A robot's shoulder is a hollow barrel, and the arm's cable sweeps through a slot in its wall as the arm lifts. The slot must first let a plug through, and afterwards keep fingers out.

- Barrel wall: from 46 to 52 mm radius.
- Slot: 10 mm wide along the barrel's axis, cut down to a flat 27 mm from that axis.
- Cable: 5 mm, moving along the whole slot. It must not be chafed or pinched.
- Remaining opening: 6 mm at most.
- Fitted after the cable is threaded, from outside, without new holes in the barrel.
- Visible, beside bare metal.
- Two slots, each narrowed from both sides: four pieces.

Two equal liners, one on each side wall, keep the cable in the middle. Each is 2.2 mm thick, so 10 − 2 × 2.2 = 5.6 mm stays open: under the 6 mm limit, with 0.3 mm on each side of the cable.

The shape is a flat piece of ring with the barrel's own radii, 46 and 52 mm, so it ends flush inside and out. It is cut off straight at 27.3 mm from the axis, 0.3 mm short of the slot's flat ends, as printed nylon varies by about that much.

The thickness can vary as much: two liners 0.3 mm too thick would leave 5.0 mm and pinch the cable, and two as much too thin would leave 6.2 mm, over the limit. So each is measured once it is painted, and glued in only if it is 2.1 to 2.3 mm thick, which leaves 5.4 to 5.8 mm. A thicker one is rubbed down on the side that takes the glue, a thinner one is printed again.

Turned over, the same piece fits either wall, and the whole of its plain side takes glue. Nylon is kind to the cable's jacket, but the moving cable would chafe on square edges where it bends through the slot. So the two curved edges on the cable's side are rounded to 1 mm. This widens the opening to 7.6 mm at the wall's two faces only; over the 4 mm between the roundings it stays 5.6 mm. Printing gives four such arcs without a tool, and paint matches them to the metal.

The model, in build123d:

```python
"""Slot liner."""

import functools
from build123d import *

PRINT_PLAY = 0.6  # room for the sintered piece's variation, half of it at each end of the slot
piece = functools.cache
BARREL_D = 104
BARREL_WAIST = 92
SLOT_W = 10
SLOT_FLOOR = 27
SLOT_GAP = 5.6
LINER_EDGE = 1  # radius of the curved edges over which the moving cable bends


@piece
def make_slot_liner():
    """Lies on one side of the barrel's slot, whose middle is toward +x; its rounded edges face the cable, so on the other side it is turned over"""
    with BuildPart() as liner:
        with BuildSketch():
            Circle(BARREL_D / 2)
            Circle(BARREL_WAIST / 2, mode=Mode.SUBTRACT)
            split(bisect_by=Plane.YZ.offset(SLOT_FLOOR + PRINT_PLAY / 2))
        extrude(amount=(SLOT_W - SLOT_GAP) / 2)
        fillet(liner.edges().filter_by(GeomType.CIRCLE).group_by(Axis.Z)[-1], LINER_EDGE)
    return liner.part


result = make_slot_liner()
```
